- Covers the front, sides and top of a vertical axis that rides along a beam, keeping fingers and dust out.
- Datum: front face of the axis's back plate, y forward; x from the middle; z from the plate's foot.
- Back plate: 97.6 wide, 10 thick, 270 high; M3 threads in both edges at z = 18, 123 and 228, y = −5.
- Moving parts inside reach y = 72. A belt pulley at y = 4 to 26 reaches z = 294.
- Outside stands a screwdriver 41 across, its axis at y = 106.
- The driver's clamp, 60 wide, passes through the front; its top reaches z = 41, and sinks to z = −67.
- A rear hood takes over at y = −10, with a roof that rises backward at 14 degrees and is 313 high there.
- An air filter hangs on the left side: M3 screws at y = 34 and 62, z = 273.
- 300 a year.

The front wall has to stand between moving parts at 72 mm and the driver's body at about 85 mm. I put its outer face at 76 mm, which leaves 2.8 mm inside and 9.5 mm outside.

It is one piece of 1.21 mm steel, laser cut and powder coated. Two bends form the sides, a third the roof. The roof slopes at 14 degrees from 292 mm in front, so it meets the hood in one line and clears the pulley. At the 93.4 mm of its front bend it would leave a slot of 2.1 mm along each side and let dust in, so from 4 mm behind the front face it is 96.6 mm wide. Between sides 97.6 mm apart that leaves 0.5 mm along each, and a hole of about 4 by 2.5 mm at each front corner, where the bends need room.

At 100 mm outside, the sides close on the plate's edges, where six M3 screws hold them.

A notch 70 mm wide and 42 mm high lets the clamp through, with 5 mm at each side and 1 mm above its highest position. The bottom stays open for the tool. The notch does not keep fingers out: when the clamp sinks below the cover it stands open, 70 by 42 mm, and on the way up the moving parts inside pass its top edge at 2.8 mm and can crush or cut a finger. No cover with this notch can prevent that, so I ask the lead engineer for a screen round and over the robot's working space. Its front must stand at least 100 mm before the base and its back at least 130 mm behind it, as the table comes out 79 mm in front and 109 mm behind, and the stop button must stay outside. A door switch in series with that button must stop the axes, and the robot must not run before screen and switch are fitted.

Sheet this thin would give an M3 screw only two turns of thread, so the filter's screws go into two clinch nuts, whose holes are masked from the coating.

The part in build123d (millimetres):

```python
"""Head cover. The origin is the brief's datum, but y runs backward here: the front wall's outer face is at y = -76."""

import math
from build123d import *

def both(half, middle=0):
    return (middle - half, middle + half)


def grid(across, along):
    return [(a, b) for a in across for b in along]


def row(count, pitch, middle=0):
    return [middle + (k - (count - 1) / 2) * pitch for k in range(count)]


def shifted(points, by):
    return [(a + by[0], b + by[1]) for a, b in points]


COVER_T = 1.21
BEND_R = 1.6
COVER_B = BEND_R + COVER_T
CLEAR = {3: 3.4, 4: 4.5, 5: 5.5, 6: 6.6, 8: 9.0, 10: 11.0}
CLINCH = {3: (4.2, 6.3, 1.5), 4: (5.4, 7.9, 2.0), 5: (6.4, 8.7, 2.0)}  # self-clinching nuts: shank, body, height
BACK_T = 10
HEAD_W = 100
HEAD_FRONT = -76
ROOF_Z = 292
ROOF_ANGLE = 14
HEAD_NOTCH = (70, 42)
HEAD_SCREWS = row(3, 105, 123)
FILTER_AT = (-48, 288)
FILTER_SCREWS = grid(both(14), (-15,))
WAYS = {"+x": (1, 0, 0), "-x": (-1, 0, 0), "+y": (0, 1, 0), "-y": (0, -1, 0), "+z": (0, 0, 1), "-z": (0, 0, -1)}
ADD, CUT = Mode.ADD, Mode.SUBTRACT
ORIGIN = [(0, 0)]


def on(way, level, points=ORIGIN):
    """Places on the face at that level which looks that way; a point gives the other two coordinates, in the order x, y, z."""
    k = "xyz".index(way[1])
    return [Plane((*p[:k], level, *p[k:]), x_dir=(0, 1, 0) if k == 0 else (1, 0, 0), z_dir=WAYS[way]).location for p in points]


def block(x, y, z, mode=ADD):
    with Locations((sum(x) / 2, sum(y) / 2, sum(z) / 2)):
        Box(abs(x[1] - x[0]), abs(y[1] - y[0]), abs(z[1] - z[0]), mode=mode)


def drill(places, d, depth):
    with Locations(*places):
        Cylinder(d / 2, depth, align=(Align.CENTER, Align.CENTER, Align.MAX), mode=CUT)


def sweep_across(sketch, axis, span, mode):
    """Extrudes a sketch, drawn in the other two coordinates, between two levels of an axis."""
    plane = {"x": Plane.YZ.offset(span[0]), "y": Plane.XZ.offset(-span[0]), "z": Plane.XY.offset(span[0])}[axis]
    extrude(plane * sketch, span[1] - span[0], dir=WAYS["+" + axis], mode=mode)


def prism(axis, span, corners, mode=ADD):
    """An outline of corners (a, b) or (a, b, radius), extruded along an axis."""
    with BuildSketch() as sketch:
        Polygon(*[c[:2] for c in corners], align=None)
        for a, b, radius in (c for c in corners if len(c) == 3):
            fillet(sketch.vertices().sort_by_distance((a, b, 0))[0], radius)
    sweep_across(sketch.sketch, axis, span, mode)


def pad(axis, span, size, radius, points=ORIGIN, mode=ADD):
    """Rounded rectangles, or slots where the radius is half their width, extruded along an axis."""
    with BuildSketch() as sketch:
        with Locations(*points):
            if 2 * radius >= min(size):
                SlotOverall(max(size), min(size), rotation=90 * (size[1] > size[0]))
            elif radius:
                RectangleRounded(*size, radius)
            else:
                Rectangle(*size)
    sweep_across(sketch.sketch, axis, span, mode)


def window(axis, span, a, b, radius):
    pad(axis, span, (abs(a[1] - a[0]), abs(b[1] - b[0])), radius, [(sum(a) / 2, sum(b) / 2)], CUT)


def setback(t, angle):
    return (BEND_R + t) * math.tan(math.radians(angle / 2))


def flange(corner, run, rise, span, height, t, angle=90):
    """A bend and its flange. The sheet's outer face runs toward the sharp corner, and the flange rises from it by height; span lies along the bend."""
    back, outer = setback(t, angle), BEND_R + t
    centre, turn = Vector(-back, outer), math.radians(angle)
    ahead, outward = Vector(math.cos(turn), math.sin(turn)), Vector(math.sin(turn), -math.cos(turn))
    along = Vector(WAYS[run]).cross(Vector(WAYS[rise]))
    start = min(v * sum(along) for v in span)
    with BuildSketch(Plane(Vector(corner) + along * start, x_dir=WAYS[run], z_dir=along)) as section:
        with BuildLine():
            CenterArc(centre, outer, -90, angle)
            CenterArc(centre, BEND_R, -90, angle)
            Line((-back, 0), (-back, t))
            Polyline(centre + outward * outer, ahead * height, ahead * height - outward * t, centre + outward * BEND_R)
        make_face()
    extrude(section.sketch, abs(span[1] - span[0]), dir=along)


def roof_height(y):
    return ROOF_Z + (y - HEAD_FRONT) * math.tan(math.radians(ROOF_ANGLE))


with BuildPart() as cover:
    half, bend = HEAD_W / 2, 90 - ROOF_ANGLE
    top, depth = ROOF_Z - setback(COVER_T, bend), BACK_T - HEAD_FRONT
    block(both(half - COVER_B), (HEAD_FRONT, HEAD_FRONT + COVER_T), (0, top))
    flange((0, HEAD_FRONT, ROOF_Z), "+z", "+y", both(half - COVER_T - 0.5), (depth - 0.5) / math.cos(math.radians(ROOF_ANGLE)), COVER_T, bend)
    for run, side in (("-x", -1), ("+x", 1)):
        block((side * (half - COVER_B - 0.5), side * half), (HEAD_FRONT - 1, HEAD_FRONT + 4), (top, ROOF_Z + 2), CUT)  # the roof is narrower at the front bends
        flange((side * half, HEAD_FRONT, 0), run, "+y", (0, top - 0.5), depth, COVER_T)
        near = HEAD_FRONT + 2 * COVER_B
        prism("x", both(COVER_T / 2, side * (half - COVER_T / 2)), [(near, top - 1), (BACK_T, top - 1), (BACK_T, roof_height(BACK_T)), (near, roof_height(near))])
        drill(on(run, side * half, grid((BACK_T / 2,), HEAD_SCREWS)), CLEAR[3], COVER_T)
    window("y", (HEAD_FRONT, HEAD_FRONT + COVER_T), both(HEAD_NOTCH[0] / 2), (-10, HEAD_NOTCH[1]), 2)
    drill(on("-x", -half, shifted(FILTER_SCREWS, FILTER_AT)), CLINCH[3][0], COVER_T)

result = cover.part
```
